- Gives a machine's removable roof panel something to be screwed to, along each side.
- Datum: the axis of one M3 roof screw, at the roof's underside.
- The roof panel ends 9.5 mm outward of the screw. A fixed rim of 1.2 mm steel begins 10 mm outward and is 46.8 mm wide; its underside is level with the roof's.
- The screw is driven from above, and nobody can hold a nut underneath.
- The roof carries a lifting door with gas springs. Worst load on one ledge: 160 N, up or down, at the screw.
- That load falls on the front ledge of each side, next to the door's hinges. Under this ledge ends a column of 1.2 mm steel, welded to it, 52 mm fore and aft, with its inner face in line with the rim's edge.
- Painted together with the rim. 1,200 a year.

Where the load is worst, the column under the rim's edge makes this a short cantilever: the screw pulls 10 mm inside that edge. With 160 N that is 1,600 N mm.

The plate is 60 mm wide, but the load of one screw spreads at about 45° to each side, so at the rim's edge some 20 mm carry it. At 2 mm thick these have a section modulus of 20 x 2²/6 = 13.3 mm³ and see 120 N/mm², under the 140 N/mm² at which this soft steel may begin to yield. In the rim's 1.2 mm sheet it would be 333 N/mm², far too much.

The plate is 36 mm across. It laps 16 mm under the rim, enough for spot welds, and reaches 10 mm past the screw on the inner side. A 4.2 mm hole takes a pressed-in M3 nut, so the roof goes on from above with one tool.

Laser-cut DC01 welds and paints with the rim. The outline is the same fore and aft of the screw, so one piece fits both sides.

The model, in CadQuery:

```python
"""Roof ledge."""

import cadquery as cq

CLINCH = {3: 4.2, 4: 5.4}  # holes for clinch nuts
LEDGE_T = 2

ledge = (
    cq.Workplane("XY")
    .moveTo((-10 + 26) / 2, 0)
    .rect(26 + 10, 2 * 30)
    .extrude(-LEDGE_T)
    .edges("|Z")
    .fillet(2)
    .faces(">Z")
    .workplane(origin=(0, 0, 0))
    .hole(CLINCH[3])
)

result = ledge
```
